- One of two side supports that hold a robot and its control box above a base plate.
- Datum: the base plate's top, at its rear edge. Distances run forward, heights up.
- Base plate, 15 mm thick: M8 screws from below at 20 and 100, one M8 from above at 180. Locating pins of 6 mm at 60 and 140.
- Carrier plate, underside 557 mm up: M8 screws from above at 20, 140 and 215, 6 mm pins at 50 and 180.
- Cable clips, M4, on the rear edge at heights 215 and 380.
- Room: at most 25 mm thick. Between heights 200 and 420 nothing more than 115 forward, where the robot's rods swing.
- Load: 145 N of weight; 11 N sideways from the moving arms, which may shift the head 0.1 mm at most.
- 240 a year, for either side.

Sideways stiffness decides this part. I mill it from 20 mm 6061 plate. Clamped at both ends and 105 mm wide, it gives 12 x 69,000 x 70,000/557³ = 335 N/mm.

Four windows save weight and leave at least 52 mm of that width. Even if they ran the full height, 11 N would move the head by about 0.07 mm.

Beside the rods the column keeps to about the rear 105 mm. The head reaches 244 mm forward to take the front carrier screw, so a sloping brace about 35 mm wide supports it. At the foot a toe 32 mm high takes the screw from above.

Head and foot are cut in one set-up, which keeps them parallel. The M8 threads are 16 mm deep. The pin holes are reamed 5.98 mm, so the pins stay in the upright when the frame comes apart. Everything lies on the plate's mid-plane, so one part serves both sides.

The model, in FreeCAD:

```python
"""Upright. x runs to the rear, and the rear edge lies at x = 225, so a distance forward is 225 - x.
y runs up from the base plate's top, and z = 0 is the plate's mid-plane. BACK thus points up here, FRONT down and RIGHT to the rear."""

import math
import FreeCAD as App
import Part
from FreeCAD import Vector

RIGHT = Vector(1, 0, 0)
BACK = Vector(0, 1, 0)
FRONT = Vector(0, -1, 0)
PITCH = {2: 0.4, 3: 0.5, 4: 0.7, 5: 0.8, 6: 1, 8: 1.25, 10: 1.5, 12: 1.5, 16: 1.5, 25: 1}
TAP_DRILL = {2: 1.6, 3: 2.5, 4: 3.3, 5: 4.2, 6: 5, 8: 6.8, 10: 8.5, 12: 10.5, 16: 14.5}
CLEARANCE = {2: 2.4, 3: 3.4, 4: 4.5, 5: 5.5, 6: 6.6, 8: 9}
REAM_STOCK, REAM_RUN_OUT, DOWEL_PRESS = 0.2, 0.6, 0.02


def clearance(m, depth, way, spots):
    """Holes that a screw M passes. They enter from the face that looks along way."""
    return [(CLEARANCE[m], depth)], way, spots


def tapped(m, depth, way, spots):
    return [(m, depth), (TAP_DRILL[m], depth + 3 * PITCH[m])], way, spots


def reamed(d, depth, way, spots):
    pilot = round(d - (REAM_STOCK if d < 13 else 0.5), 1)
    return [(d, depth), (pilot, depth + REAM_RUN_OUT)], way, spots


def drill(part, table):
    """Cuts a table of holes into the part."""
    for bores, way, spots in table.values():
        for spot in spots:
            for d, depth in bores:
                part = part.cut(Part.makeCylinder(d / 2, depth, Vector(*spot), way * -1))
    return part


def outline(points, z):
    """A closed face at height z through points (x, y) or (x, y, radius)."""
    corners = []
    for k, (x, y, *size) in enumerate(points):
        here = Vector(x, y, z)
        if not size:
            corners.append([here])
            continue
        radius = size[0]
        back = Vector(*points[k - 1][:2], z) - here
        ahead = Vector(*points[(k + 1) % len(points)][:2], z) - here
        back.normalize()
        ahead.normalize()
        half = back.getAngle(ahead) / 2
        reach = radius / math.tan(half)
        middle = back + ahead
        middle.normalize()
        corners.append([here + back * reach,
                        here + middle * (radius / math.sin(half) - radius),
                        here + ahead * reach])

    edges = []
    for corner, following in zip(corners, corners[1:] + corners[:1]):
        if len(corner) == 3:
            edges.append(Part.Arc(*corner).toShape())
        edges.append(Part.LineSegment(corner[-1], following[0]).toShape())
    return Part.Face(Part.Wire(edges))


def slab(points, z0, z1):
    return outline(points, z0).extrude(Vector(0, 0, z1 - z0))


TABLE_H = 700
BOX_D = 450
BOX_BACK = BOX_D / 2
BASE_T = 15
CARRIER_Z = TABLE_H + 572
BASE_TOP = TABLE_H + BASE_T
UPRIGHT_T, UPRIGHT_H, UPRIGHT_FRONT, UPRIGHT_TOE_H, WINDOW_R = 20, CARRIER_Z - BASE_TOP, 120, 32, 5.5
UPRIGHT_OUTLINE = [(BOX_BACK, 0), (BOX_BACK, UPRIGHT_H), (-19, UPRIGHT_H), (-19, 535, 3), (UPRIGHT_FRONT, 452, 12), (UPRIGHT_FRONT, 210, 60),
                   (95, UPRIGHT_TOE_H, 9), (24, UPRIGHT_TOE_H, 3), (24, 0)]
UPRIGHT_WINDOWS = [[(x, y, WINDOW_R) for x, y in window] for window in (
    [(200, 528), (62, 528), (155, 473), (200, 473)], [(200, 445), (150, 445), (150, 373), (200, 373)],
    [(200, 207), (147, 207), (136, 130), (200, 130)], [(200, 107), (133, 107), (122, UPRIGHT_TOE_H), (200, UPRIGHT_TOE_H)])]
HEAD_BOLTS, HEAD_DOWELS, FOOT_BOLTS, FOOT_DOWELS, CLIP_HEIGHTS = (205, 85, 10), (175, 45), (205, 125), (165, 85), (215, 380)
TOE_BOLT = 45  # from above, its head on the toe
UPRIGHT_HOLES = {"head": tapped(8, 16, BACK, [(y, UPRIGHT_H, 0) for y in HEAD_BOLTS]),
                 "head dowels": reamed(6 - DOWEL_PRESS, 10, BACK, [(y, UPRIGHT_H, 0) for y in HEAD_DOWELS]),
                 "foot": tapped(8, 16, FRONT, [(y, 0, 0) for y in FOOT_BOLTS]),
                 "toe": clearance(8, UPRIGHT_TOE_H, FRONT, [(TOE_BOLT, 0, 0)]),
                 "foot dowels": reamed(6 - DOWEL_PRESS, 10, FRONT, [(y, 0, 0) for y in FOOT_DOWELS]),
                 "clips": tapped(4, 9, RIGHT, [(BOX_BACK, z, 0) for z in CLIP_HEIGHTS])}

upright = slab(UPRIGHT_OUTLINE, -UPRIGHT_T / 2, UPRIGHT_T / 2)
for window in UPRIGHT_WINDOWS:
    upright = upright.cut(slab(window, -UPRIGHT_T / 2, UPRIGHT_T / 2))
upright = drill(upright, UPRIGHT_HOLES)

result = upright
Part.show(result)
```
